This cover holds and insulates the six main terminals of a 400 V contactor, built 1,000,000 times a year for rows at 50 mm pitch. Measured from the contactor's axis and forward from its mounting plate, it stands on a base at 43.5 mm, whose four slots (4.4 mm wide, 30.4 to 33.6 mm above and below, 7.15 mm to each side) have catch edges at 31.5 mm; it surrounds a 41.6 x 48.6 mm casing, carries another cover at 70.5 mm, and holds down terminal flats of 9.7 x 7.4 mm at 60.2 mm, 14.3 mm apart and 30.6 mm above and below, against a constant 50 N. Each M3.5 screw (6.4 mm head, 8.7 mm washer) is driven from the front and opens 2.8 mm for 1 to 4 mm² wires from above or below; arc gas must escape, fingers stay out, and 6 kV needs 5.5 mm of air, at 50 °C.

One moulding has to clamp six live terminals, keep them apart and leave them open to wire and screwdriver. PA6-GF30 V0 is stiff enough for the clamping and still bends for snap hooks.

Each screw cell is stepped. A 9 mm wide opening holds the flat down by its edges, and 4 mm further forward a 7.5 mm step stops the washer. The screw holes are 7.4 mm, which passes the head but not a finger.

The bare flats are only 14.3 − 9.7 = 4.6 mm apart, so 4.4 mm barriers stand between them. Slots of 1.2 mm from outside leave walls of about 1.6 mm beside the flats.

Four square-faced hooks replace screws. Each carries 50 / 4 = 12.5 N on a 3.7 x 0.7 mm barb, about 5 MPa. Over 12 mm of free length, snapping in strains them 1.5 × 2.1 × 0.7 / 12² = 1.5 %. Their creep must be tested warm.

Gas leaves through 1 mm slits behind each wire entry, too narrow for a 1 mm² wire of 1.13 mm.

The model, in CadQuery:

```python
"""Power block."""

import math
import cadquery as cq

HALF_W = 22.5
WALL = 1.5
DRAFT = 0.5
PLAY = 0.2
TUB_Y = 30.2
TUB_Z = 48.5
FLANGE_Z = (38, 43.5)
POWER_Y, POWER_Z, POWER_CELL_Z = 36, 70.5, 66.5
INNER_X, OPENING_Y = 20.9, 24.5
POLE_PITCH, POWER_SCREW_Y, POWER_HOLE = 14.3, 30.6, 7.4
POLES = (-POLE_PITCH, 0, POLE_PITCH)
BARRIERS, BARRIER_W, BARRIER_Z = (-POLE_PITCH / 2, POLE_PITCH / 2), 4.4, 50.2
SNAP_Y, SNAP_Z, SNAP_W, BARB = (31.4, 33.6), 31.5, 4.2, 0.7
NOTCH_Y, NOTCH_Z, SLOT_Z = 2.5, 55.5, 67.5
MOUTH, MOUTH_Z, ENTRY_H, VENT_Z = (10.4, 14.6), 59.5, 6, 55
VENT_SLIT, VENT_PITCH, VENT_SLITS = (1, 3.6), 2, 4  # too narrow for a 1 mm2 wire
CONTROL_Y = 26.2
CATCH_X = 20.5
CATCH_Y = 4
FLOOR_Z = (52.5, 54)
SKIRT_Y = (26.7, 28.3)
POWER_T = 1.2
POWER_SEAT = 59
SHANK_W = 7.2
WASHER = (8.7, 7.2)
WASHER_BACK = 5.7
WASHER_T = 1
WASHER_DROP = 0.5
CELL_W = 9
CELL_REACH = 4
HEAD_ROOM = 7.5
CLAMP_OPEN, CLAMP_BACK = 2.1, 0.7
CLAMP_H = CLAMP_OPEN + WASHER_DROP + WASHER_T
CLAMP_STOP = CLAMP_H + CLAMP_BACK - WASHER_DROP * (HEAD_ROOM - WASHER_BACK) / (WASHER[0] - WASHER_BACK)
UP = cq.Vector(0, 1, 0)
FRONT = cq.Vector(0, 0, 1)
REAR = cq.Vector(0, 0, -1)


def about(width, middle=0):
    return middle - width / 2, middle + width / 2


def both(half):
    return -half, half


def side(sign, span):
    return sorted(sign * v for v in span)


def boss(x, y, z, pull, draft=DRAFT):
    """A block drafted for steel that leaves along pull; the spans hold at its root."""
    low, high = (cq.Vector(*corner) for corner in zip(x, y, z))
    size = high - low
    depth = abs(size.dot(pull))
    across = size.y + size.z - depth
    lean = depth * math.tan(math.radians(draft))
    return (
        cq.Workplane("XY")
        .wedge(size.x, depth, across, lean, lean, size.x - lean, across - lean)
        .rotate((0, 0, 0), (1, 0, 0), math.degrees(math.atan2(pull.z, pull.y)))
        .translate((low + high) * 0.5)
    )


def pocket(x, y, z, pull):
    """A drafted hollow that opens along pull; the spans hold at its floor."""
    return boss(x, y, z, pull, -DRAFT)


def pins(places, d, z):
    return cq.Workplane("XY", origin=(0, 0, z[0])).pushPoints(places).circle(d / 2).extrude(z[1] - z[0])


def wedge(x, corners):
    """A (y, z) outline extruded over a span of x."""
    return cq.Workplane("YZ", origin=(x[0], 0, 0)).polyline(corners).close().extrude(x[1] - x[0])


def hollow_power_block(body):
    wall_y, inner, cell = POWER_Y - WALL, POWER_SCREW_Y - CELL_REACH, POLE_PITCH - BARRIER_W
    flat = POWER_SEAT + POWER_T
    pockets = [
        pocket(both(INNER_X), both(OPENING_Y), (FLANGE_Z[1], POWER_Z), REAR),
        pocket(both(POLE_PITCH), both(SKIRT_Y[1] + PLAY), (FLANGE_Z[1], FLOOR_Z[1] + PLAY), REAR),
        pocket(both(CATCH_X + 0.8), both(CATCH_Y), (FLANGE_Z[1], POWER_Z), REAR),
        pocket(both(INNER_X + 0.3), both(wall_y + PLAY), (FLANGE_Z[1], BARRIER_Z), REAR),
        pocket(both(30), both(TUB_Y + 0.05), (FLANGE_Z[1], TUB_Z), REAR),
        pocket(both(30), both(NOTCH_Y), (TUB_Z, NOTCH_Z), REAR),  # a notch in each side, where an add-on block reaches the bar that moves the contacts
    ]
    for s in (1, -1):  # screw cells: one step holds the terminal flat down, the next stops the washer
        for x in POLES:
            pockets += [
                pocket(about(cell, x), side(s, (20, wall_y)), (BARRIER_Z, flat), REAR),
                pocket(about(CELL_W, x), side(s, (inner, wall_y - 0.05)), (BARRIER_Z, flat + CLAMP_STOP), REAR),
                pocket(about(HEAD_ROOM, x), side(s, (inner + 0.05, wall_y - 0.1)), (BARRIER_Z, POWER_CELL_Z), REAR),
            ]
            for t in (1, -1):  # for the casing's fins
                fin = [x + u for u in side(t, (SHANK_W / 2 - 0.1, cell / 2))]
                pockets.append(pocket(fin, side(s, (20, inner + 0.1)), (BARRIER_Z, POWER_CELL_Z), REAR))
    for hollow in pockets:
        body = body.cut(hollow)
    return body


block = boss(both(HALF_W), both(POWER_Y), (FLANGE_Z[1], POWER_Z), FRONT).faces(">Z").edges().fillet(0.3)
block = hollow_power_block(block)

mouth = (
    cq.Sketch()
    .push([(x, MOUTH_Z) for x in POLES])
    .rect(*MOUTH)
    .reset()
    .vertices(">Y")
    .fillet(4.5)
    .reset()
)
entry = (  # wire entry, and the vent behind it
    cq.Sketch()
    .push([(x, POWER_SEAT + POWER_T + ENTRY_H / 2) for x in POLES])
    .rect(CELL_W - PLAY, ENTRY_H)
    .reset()
    .vertices(">Y")
    .fillet(3.6)
    .reset()
    .push([(x + (i - (VENT_SLITS - 1) / 2) * VENT_PITCH, VENT_Z) for x in POLES for i in range(VENT_SLITS)])
    .rect(*VENT_SLIT)
    .reset()
)

for s in (1, -1):
    top = cq.Plane(origin=(0, s * POWER_Y, 0), xDir=(-s, 0, 0), normal=(0, s, 0))
    block = (
        block.cut(pins([(x, s * POWER_SCREW_Y) for x in POLES], POWER_HOLE, (POWER_CELL_Z, POWER_Z)))
        .cut(cq.Workplane(top).placeSketch(mouth).extrude(-0.45))
        .cut(cq.Workplane(top).placeSketch(entry).extrude(-2))
    )
    for x in BARRIERS:
        y, z = SNAP_Y[1], SNAP_Z  # hooks into the base, with square faces
        barb = [(s * (y - 0.4), z), (s * (y + BARB), z), (s * (y + BARB), z - 0.8), (s * (y - 0.4), z - 3)]
        block = (
            block.cut(pocket(about(1.2, x), side(s, (TUB_Y, POWER_Y)), (BARRIER_Z + 1.3, SLOT_Z), UP * s))
            .cut(pocket(about(1.1, x), side(s, (CONTROL_Y, TUB_Y)), (FLOOR_Z[1] + WALL, SLOT_Z - 0.1), UP * s))
            .union(boss(about(SNAP_W, x), side(s, SNAP_Y), (z - 3, BARRIER_Z), REAR))
            .union(boss(about(SNAP_W, x), side(s, (SNAP_Y[0], POWER_Y - 1)), (FLANGE_Z[1], BARRIER_Z), REAR))
            .union(wedge(about(SNAP_W - 0.5, x), barb))
        )

result = block
```
